- Carries a quadcopter's clockwise rotor and folds 122° anticlockwise seen from above. The rotor's direction must be marked. 60,000 a year.
- Datum, mm: rotor axis, arm's underside, x outward.
- Hinge: x −84, axle 5.8, tapering 0.55° a side; shoulder z −1.6, retaining ring z 10.5. Shell above the root at z 9.3; the flanks of its slot are the stops, against the root's −y side when open and its +y side when folded.
- Sprung nose, radius 0.5, centred 7.15 from the hinge, at 226° open and 104° folded, z −1.6 to 4.9; 6 N, plus 15 N/mm.
- Drive cap: seats at z 16.3, 1.7 screws at y ±7.7. Motor 8.5 across at x −10.4, from z 6.4. Gear 18.4 across, z 2.3 to 4.3.
- Lamp window: ±57°, z 10.9 to 16.3.
- Bottom plates: 1.4 screws at x −21, −28, −35, −70.
- Four 0.8 wires leave the hinge toward 165°, above the nose.
- Rotor loads: 0.83 N up; 2.5 N sideways must not fold it.

Wires, gears and hinge all have to go in from below or above, so the arm is an ABS channel open underneath, ending in an open cup. Walls are 1.1 mm.

- **Beam:** a gable raises it to 11.7, but only from about 19 beyond the hinge. The root stays at 8.6 and passes under the shell. Four slanting ribs brace the channel against twisting.
- **Hinge:** the bush runs from z −1.5 to 10.4 with 0.14 of play. Its bore follows the axle's taper.
- **Holding open:** a land of radius 7.3 surrounds part of the root. Its 60° flank holds the open arm to an estimated 240 N mm at a friction of 0.25, against 2.5 × 84 = 210. It leaves its stop at about 144 but springs back. To be tested. The folded flank is 40°, for an easier start.
- **Wires:** they leave over the land at z 5.1. In the cup, a 1 mm deck at z 4.8 keeps them off the gear.
- **Mark:** one raised pip means clockwise.

CAD program (CadQuery, mm):

```python
"""Front left arm."""

import math
import cadquery as cq

THIN = 1.1  # arms, pods and inner walls
DRAFT = math.tan(math.radians(0.7))
PIN_DRAFT = math.tan(math.radians(0.55))
SEAM_BREAK = 0.2  # the chamfer that marks a seam
SUNK = 0.2  # of the tops of pod and step, within their rims
SHELL_PILOT = 1.35
SMALL_PILOT = 1.1
SMALL_BOSS_R = 1.55

HEADING = -37  # open, from +x
SWING = 122  # to folded
LENGTH = 84  # pivot to rotor
ROOT = 8.6  # height of the flat root
RIDGE = 11.7
GABLE_FROM = 19  # where the ridge begins, from the pivot
GABLE_SKEW = 1
DETENT = 189  # where the detent bears, from +x
BUSH = (-1.5, 10.4)  # ends of the hinge's bush, from the underside
COVER_SCREWS = (-35, -70)  # from the rotor

ROOT_R, BEAM_R, EAVES = 6.5, 5.7, 9
AXLE_R = 2.9
AXLE_PLAY = 0.07
BUSH_R = 3.9
COVER = 1.2
COVER_BOSS = 2.3
FLOOR_SCREWS = (-21, -28)
WIRE_D, WIRE_LEVEL, WIRE_GAP, BRACE_PITCH = 0.8, 2.3, 0.65, 10
OUTLET_W, WEB_Z = 5, 4  # the wires pass under the bush's webs, round it, and out over the cam
PIP_R, PIP_H, PIP_X = 1, 0.25, -38
CAM_R, CAM_TOP, CAM_FLANKS, CAM_LAND, NOSE_R, NOSE_AT = 7.3, 5.1, (60, 40), 11, 0.5, 7.15  # flanks: open, folded; the land begins so many degrees on
POD_R, LOBE_POD_R, STEP_R, STEP_X = 11.4, 7.1, 6.2, -20.3
POD_SEAM = 16.3
POD_EDGE_R = 0.5
CAP_SCREW_Y, CAP_SPIGOT = 7.7, 0.9
GUARD_Z, GUARD_T, GUARD_EDGE = 4.8, 1, -7.5  # the deck that keeps the wires off the gear
WINDOW_HALF, WINDOW_H = 57, 5.4
MODULE = 0.3
PINION_TEETH = 9
GEAR_TEETH = 60
MOTOR_X = -(MODULE * (PINION_TEETH + GEAR_TEETH) / 2 + 0.05)


def polar(radius, angle, about=(0, 0)):
    return about[0] + radius * math.cos(math.radians(angle)), about[1] + radius * math.sin(math.radians(angle))


def oblong(x0, x1, y0, y1):
    return [(x0, y0, 0), (x1, y0, 0), (x1, y1, 0), (x0, y1, 0)]


def capsule(a, ra, b, rb):
    """The outline round two circles."""
    heading = math.degrees(math.atan2(b[1] - a[1], b[0] - a[0]))
    flank = math.degrees(math.acos((ra - rb) / math.dist(a, b)))
    near, far = rb / math.cos(math.radians(flank / 2)), ra / math.sin(math.radians(flank / 2))
    return [(*polar(near, heading + s * flank / 2, b), rb) for s in (-1, 1)] + [(*polar(far, heading + s * (90 + flank / 2), a), ra) for s in (1, -1)]


def outline_edges(corners, z, inset):
    """The lines and arcs round corners (x, y, radius) at height z, moved inward by inset."""
    if sum(a[0] * b[1] - b[0] * a[1] for a, b in zip(corners, corners[1:] + corners[:1])) < 0:
        corners = corners[::-1]
    points = [cq.Vector(x, y, z) for x, y, _ in corners]
    bends = []
    for k, here in enumerate(points):
        r = corners[k][2]
        come = (here - points[k - 1]).normalized()
        go = (points[(k + 1) % len(points)] - here).normalized()
        turn = math.atan2(come.cross(go).z, come.dot(go))
        inward, way = cq.Vector(-come.y, come.x, 0), math.copysign(1, turn)
        tip = here + (inward - come * math.tan(turn / 2)) * inset
        r = r and max(r - way * inset, 0.15)
        reach = r * abs(math.tan(turn / 2))
        start, end = tip - come * reach, tip + go * reach
        centre = start + inward * (way * r)
        bends.append((start, centre + (tip - centre).normalized() * r if r else None, end))
    edges = []
    for (start, middle, end), following in zip(bends, bends[1:] + bends[:1]):
        if middle is not None:
            edges.append(cq.Edge.makeThreePointArc(start, middle, end))
        if (following[0] - end).Length > 1e-5:
            edges.append(cq.Edge.makeLine(end, following[0]))
    return edges


def conical_side(a, b):
    """The face between two arcs about the same upright axis, a below b."""
    centre = a.arcCenter()
    start = a.startPoint() - centre
    cone = cq.Solid.makeCone(
        a.radius(), b.radius(), b.arcCenter().z - centre.z, centre, cq.Vector(0, 0, 1), math.degrees(a.Length() / a.radius())
    ).rotate(centre, centre + cq.Vector(0, 0, 1), math.degrees(math.atan2(start.y, start.x)))
    return next(face for face in cone.Faces() if face.geomType() == "CONE")


def slab(corners, first, last):
    """An outline drawn between two levels (height, inset), with flat and conical sides."""
    low, high = outline_edges(corners, *first), outline_edges(corners, *last)
    faces = [cq.Face.makeFromWires(cq.Wire.assembleEdges(ring)) for ring in (low, high)]
    for a, b in zip(low, high):
        if a.geomType() == "LINE":
            quad = [a.startPoint(), a.endPoint(), b.endPoint(), b.startPoint()]
            faces.append(cq.Face.makeFromWires(cq.Wire.makePolygon(quad, close=True)))
        else:
            faces.append(conical_side(a, b))
    return cq.Workplane(obj=cq.Solid.makeSolid(cq.Shell.makeShell(faces)))


def rib(corners, tip, root, draft=DRAFT):
    """An outline that is true at height tip and grows by the draft toward height root."""
    return slab(corners, (tip, 0), (root, -abs(root - tip) * draft))


def placed(body, x, angle=0):
    """Turned about the z axis, then moved along x."""
    return body.rotate((0, 0, 0), (0, 0, 1), angle).translate((x, 0, 0))


def turned(x, y, *profile):
    """An upright round body through (radius, height) points."""
    rim = [(0, profile[0][1]), *profile, (0, profile[-1][1])]
    return cq.Workplane("XZ").polyline(rim).close().revolve(360, (0, 0, 0), (0, 1, 0)).translate((x, y, 0))


def peg(x, y, r, tip, root, draft=DRAFT):
    """A round post of radius r at height tip that grows by the draft toward height root."""
    return turned(x, y, (r, tip), (r + abs(root - tip) * draft, root))


def pilot(x, y, d, mouth, end):
    """A cored hole with a lead-in at its mouth; a deep one tapers beyond a short land."""
    way, land = math.copysign(1, end - mouth), 2.6
    rest = abs(end - mouth) - land
    taper = [(d / 2, mouth + way * land), (d / 2 - rest * PIN_DRAFT, end)] if rest > 3 else [(d / 2, end)]
    return turned(x, y, (d / 2 + 0.25, mouth), (d / 2, mouth + way * 0.3), *taper)


def outlet_angle():
    """Where the wires leave the left arm's root, from the arm's own direction: midway along the cam."""
    return DETENT - HEADING - SWING / 2


def axle_r(z):
    """At height z above the arm's underside; the bush's bore has the same taper."""
    return AXLE_R - (z - BUSH[0]) * PIN_DRAFT


def leaning(corners, z0, z1, inset):
    return slab(corners, (z0, inset + z0 * DRAFT), (z1, inset + z1 * DRAFT))


def leaning_round(x, r, z0, z1, inset):
    return turned(x, 0, (r - inset - z0 * DRAFT, z0), (r - inset - z1 * DRAFT, z1))


def beam_plan():
    return capsule((-LENGTH, 0), ROOT_R, (STEP_X, 0), BEAM_R)


def step_plan():
    return capsule((STEP_X, 0), STEP_R, (MOTOR_X, 0), LOBE_POD_R)


def beam(inset=0.0):
    """The left arm's gabled beam; the gable is cut away over the root, where it passes under the shell."""
    start, skew = inset * 1.5 + GABLE_FROM - LENGTH, GABLE_SKEW * math.copysign(1, SWING)
    fall, ridge = (RIDGE - EAVES) / BEAM_R, RIDGE - 1.1 * inset
    gable = (
        cq.Workplane("YZ")
        .polyline([(-8, -2), (8, -2), (8, ridge - 8 * fall), (0, ridge), (-8, ridge - 8 * fall)])
        .close()
        .extrude(100, both=True)
        .edges("|X")
        .edges(">Z")
        .fillet(1)
    )
    over_root = rib([(-100, -9, 0), (start - 9 * skew, -9, 0), (start + 9 * skew, 9, 0), (-100, 9, 0)], ROOT - inset, RIDGE + 2, 0.2)
    return leaning(beam_plan(), -inset, RIDGE + 1, inset).intersect(gable).cut(over_root)


def arm_room(wall=THIN, top=POD_SEAM + 1):
    """The hollow that cover and floor close. The cup is open at the top; the step beside it is roofed."""
    return (
        beam(wall)
        .union(leaning(step_plan(), -wall, POD_SEAM - wall - 0.2, wall))
        .union(leaning_round(0, POD_R, -wall, top, wall))
        .union(leaning_round(MOTOR_X, LOBE_POD_R, -wall, top, wall + 0.1))
    )


def sector(half, reach=20):
    return [(0, 0, 0), (*polar(reach, -half), 0), (2 * reach, 0, 0), (*polar(reach, half), 0)]


def window_notch():
    return rib(sector(WINDOW_HALF), POD_SEAM - WINDOW_H, POD_SEAM + 1)


def behind_guard():
    """The side of the guard's edge on which the motor hangs; it leans 4 degrees, as the halves of the mould shut on it."""
    return (
        cq.Workplane("XZ")
        .polyline([(-200, -5), (GUARD_EDGE, -5), (GUARD_EDGE, GUARD_Z), (GUARD_EDGE - 1, GUARD_Z + 14), (-200, GUARD_Z + 14)])
        .close()
        .extrude(20, both=True)
    )


def cup_room(inset=THIN):
    """Above the gear's guard the cup widens upward."""
    r = POD_R - inset - POD_SEAM * DRAFT
    return turned(0, 0, (r - (POD_SEAM - GUARD_Z - GUARD_T) * PIN_DRAFT, GUARD_Z + GUARD_T), (r, POD_SEAM), (r, POD_SEAM + 1))


def wire_outlet():
    return placed(rib(oblong(2, CAM_R + 1, -OUTLET_W / 2, OUTLET_W / 2), CAM_TOP, RIDGE, 0.06), -LENGTH, outlet_angle())


def cam_plan():
    """A raised land on the root, concentric with the hinge. The detent's nose sits on one flank when the arm is open, on the other when it is folded."""
    ends, way = [], math.copysign(1, SWING)
    for turn, side, flank in zip((0, SWING), (-way, way), CAM_FLANKS):
        angle, slope, land = DETENT - HEADING - turn, math.radians(flank), math.radians(CAM_LAND)
        touch = polar(NOSE_R, angle + 180 - side * flank, polar(NOSE_AT, angle))
        foot = (ROOT_R - 0.5 - NOSE_AT + NOSE_R * math.cos(slope)) / math.sin(slope)
        crest = (CAM_R - NOSE_AT * math.cos(land) + NOSE_R * math.cos(slope + land)) / math.sin(slope + land)
        ends.append([(*polar(reach, angle + side * (90 - flank), touch), corner) for reach, corner in ((foot, 0), (crest, 0.4))])
    crown = polar(CAM_R / math.cos(math.radians(abs(SWING) / 2 - CAM_LAND)), outlet_angle())
    return [(0, 0, 0), *ends[0], (*crown, CAM_R), *reversed(ends[1])]


def bush():
    (low, high), roof_z = BUSH, ROOT - THIN
    return turned(-LENGTH, 0, (BUSH_R, low), (BUSH_R + (roof_z - low) * PIN_DRAFT, roof_z), (BUSH_R - 0.05, high))


def pip(x, y, z):
    """The hand's mark, on a face whose top lies at this place."""
    return cq.Workplane().sphere(PIP_R, angle1=25).rotate((0, 0, 0), (0, 0, 1), 90).translate((x, y, z + PIP_H - PIP_R))


def inner_room():
    first = COVER_SCREWS[-1]
    room = arm_room()
    deck = cq.Workplane(origin=(0, 0, GUARD_Z)).box(40, 40, POD_SEAM + 2 - GUARD_Z, centered=(True, True, False))
    room = room.cut(deck.cut(behind_guard()))
    for angle in (-115, -45, 45, 115):  # seats of the floor
        room = room.cut(placed(rib(oblong(POD_R - 1.75, POD_R, -0.5, 0.5), COVER, GUARD_Z + 0.1), 0, angle))
    cup = cup_room().cut(behind_guard())
    for y in (-CAP_SCREW_Y, CAP_SCREW_Y):
        cup = cup.cut(peg(0, y, 2.75, POD_SEAM + 1, GUARD_Z, PIN_DRAFT))
    room = room.union(cup)
    room = room.union(peg(0, 0, 2.7, GUARD_Z + GUARD_T + 0.1, GUARD_Z - 0.1))  # for the gear's hub
    for x in (*FLOOR_SCREWS, *COVER_SCREWS):
        room = room.cut(peg(x, 0, SMALL_BOSS_R, COVER_BOSS, POD_SEAM + 2))
    # one cross rib that clamps the wires, and a zigzag over them against twisting, which also backs the walls where the arm meets its stops
    over_wires = WIRE_LEVEL + WIRE_D / 2 + 0.1
    brace = rib(oblong(-0.55, 0.55, -9, 9), over_wires, RIDGE)
    room = room.cut(rib(oblong(first - 0.55, first + 0.55, -9, 9), WIRE_LEVEL + WIRE_GAP / 2, RIDGE))
    for k in range(int((STEP_X - STEP_R - first) / BRACE_PITCH)):
        room = room.cut(placed(brace, first + (k + 0.5) * BRACE_PITCH, math.copysign(45, -SWING) * (-1) ** k))
    for angle, reach, z in ((0, LENGTH + first, over_wires), (-45, 9, WEB_Z), (45, 9, WEB_Z)):  # webs of the bush
        room = room.cut(placed(rib(oblong(AXLE_R, reach, -0.55, 0.55), z, RIDGE), -LENGTH, angle))
    return room


def arm_body():
    first, (low, high) = COVER_SCREWS[-1], BUSH
    body = (
        leaning_round(0, POD_R, 0, POD_SEAM, 0)
        .faces(">Z")
        .edges()
        .chamfer(SEAM_BREAK)
        .faces("<Z")
        .edges()
        .fillet(POD_EDGE_R)
        .union(beam())
        .union(leaning(step_plan(), 0, POD_SEAM, 0))
        .union(placed(rib(cam_plan(), 0, CAM_TOP, -PIN_DRAFT), -LENGTH))
        .cut(inner_room())
    )
    # sunk top of the step
    sunk = slab(step_plan(), (POD_SEAM - SUNK, THIN + 0.1), (POD_SEAM + 1, THIN))
    beside_pod = cq.Workplane(origin=(-30, -8, 0)).box(MOTOR_X - 8 + 30, 16, 20, centered=False)
    body = body.cut(sunk.intersect(beside_pod))
    body = body.cut(window_notch()).cut(wire_outlet()).union(bush())
    body = body.cut(turned(-LENGTH, 0, (axle_r(low) + AXLE_PLAY, low), (axle_r(high) + AXLE_PLAY, high)))
    for x in (*FLOOR_SCREWS, *COVER_SCREWS):
        body = body.cut(pilot(x, 0, SMALL_PILOT, COVER_BOSS, ROOT - 1.2 if x == first else EAVES))
    body = body.cut(peg(FLOOR_SCREWS[0], 0, SMALL_PILOT / 2 + 0.02, EAVES, POD_SEAM + 1))  # the first boss is cored from the step too
    socket, end = POD_SEAM - CAP_SPIGOT, POD_SEAM - WINDOW_H
    for y in (-CAP_SCREW_Y, CAP_SCREW_Y):
        body = body.cut(
            turned(
                0,
                y,
                (1.7, GUARD_Z - 0.1),
                (1.6, end),
                (SHELL_PILOT / 2 - 0.02, end),
                (SHELL_PILOT / 2, socket - 2.9),
                (SHELL_PILOT / 2, socket),
                (1.75, socket),
                (1.8, POD_SEAM + 0.1),
            )
        )
    return body


result = arm_body().union(pip(PIP_X, 0, RIDGE - 0.1))
```
